Two motor wires have to pass through the roof of a greased gear room without letting air or grease past. The room is kept below the pressure outside, by 4 kPa at the very most.

The roof is 2 mm thick. Its opening is a slot with round ends, 9 x 5.2 mm overall, large enough for the wires' plug. Measured from the slot's centre, the wires run through it at 1.3 mm to each side along its length. Each is 1.5 mm over its insulation. The piece is threaded on the wires first and fitted by hand from above, with no access from below. It sees about 60 °C and has to stay put when somebody tugs at the wires. We need 120,000 a year.

Fitting from one side only calls for something soft that snaps in. Silicone does that and keeps its spring when warm.

The neck is 0.25 mm larger than the slot all round and as long as the roof is thick, so it is squeezed and seals. A head 1.2 mm thick overlaps the slot by 0.9 mm and stops it from falling through. Below the roof a bead stands 0.65 mm past the slot's edge and holds against a tug. The bead tapers at 30° to 8.9 x 5.1 mm at its tip, just under the slot's size, so it finds its own way in.

Two 1.3 mm holes grip the 1.5 mm wires. The mould parts under the head. The bead is an undercut, but silicone strips over it, so no slide is needed.

CAD program (CadQuery, mm):

```python
"""Grommet. Is threaded on a motor's two 1.5 cores, and seals them into the gear room's roof, whose upper face is at z = 0."""

import cadquery as cq

WALL = 2
GROMMET_SLOT = (9, 5.2)
GROMMET_HOLES = (-1.3, 1.3)


def grommet_slot(workplane, grow=0):
    return workplane.slot2D(*[size + 2 * grow for size in GROMMET_SLOT])


flange = grommet_slot(cq.Workplane("XY"), 0.9).extrude(1.2)
neck = grommet_slot(cq.Workplane("XY"), 0.25).extrude(-WALL)
barb = grommet_slot(
    cq.Workplane("XY", origin=(0, 0, -WALL)).workplane(invert=True), 0.65
).extrude(1.2, taper=30)

result = (
    flange.union(neck)
    .union(barb)
    .faces(">Z")
    .workplane(origin=(0, 0, 0))
    .pushPoints([(x, 0) for x in GROMMET_HOLES])
    .hole(1.3)
)
```
